- Half of an armband that holds two muscle sensors on a forearm 280 mm round; 20 a year.
- It is sewn to the other half, a loop tape 234 long, 20 wide and 0.8 thick, whose loops face outward. Datum: the loop tape's sewn end.
- The free ends of the two halves close on each other, and must be opened and closed daily with one hand.
- One sensor holder, 24 mm long, grips this half with its middle 28 mm from the datum. Its way is 19.8 × 0.6, and it must slide to find the muscle.
- The closed lap must not reach under that holder.
- Against the skin, with sweat.

The other half's loops face outward, so this half is hook tape with its hooks toward the arm. It is 20 wide and 0.8 thick, which the holder's 19.8 × 0.6 way squeezes just enough to grip and still slide.

The length follows from the forearm. With 132 mm beyond the datum, the whole band is 132 + 234 = 366 long and laps by 86 on a 280 mm arm. The holder's near edge is 132 − 28 − 12 = 92 from the free end, so 6 mm stays clear of the lap.

Left bare, the hooks would chafe the skin: they lie open toward the arm for those 6 mm (6 + 18 = 24 mm along one edge, as the loop tape's free end is cut aslant over 18 mm), and for 28 − 12 = 16 mm between the holder and the seam. So loop tape is pressed on them once the holder is on, its back to the skin: a piece 16 long on the seam's side of the holder, and one 35 long on the other side, so that the lap ends on it even when the band is closed 35 − 24 = 11 mm looser. The lap still has 92 − 35 = 57 mm of hooks to close on. The pieces peel off when the holder is moved, and are then cut anew to fit.

A further 36 mm runs under the loop tape for the seam, which makes 168 in all. There the tape steps down by its own thickness, so that the loop tape lies level with the rest of the band.

It is a straight length cut from a roll, with no tool to make.

CAD program (build123d, mm):

```python
"""Armband hook tape, along y from its free end; the datum, the loop tape's sewn end, is at y = 132. The hooks face +z.
Those beside the sensor holder are covered with loop tape, which isn't drawn."""

from collections import namedtuple
from build123d import *

TAPE_T = 0.8
TAPE_W = 20
Strap = namedtuple("Strap", "width corners")
BAND_LAP = (132, 168)
HOOK_TAPE = Strap(TAPE_W, [(0, 0, 0), (BAND_LAP[0] - 10, 0, 8), (BAND_LAP[0] - 2, -TAPE_T, 8), (BAND_LAP[1], -TAPE_T, 0)])
strap = HOOK_TAPE

with BuildPart() as loop:
    with BuildLine(Plane.YZ) as path:
        FilletPolyline(*[c[:2] for c in strap.corners], radius=[c[2] for c in strap.corners[1:-1]])
    with BuildSketch(Plane(path.line @ 0, x_dir=(1, 0, 0), z_dir=path.line % 0)):
        Rectangle(strap.width, TAPE_T)
    sweep(path=path.line)

result = loop.part
```
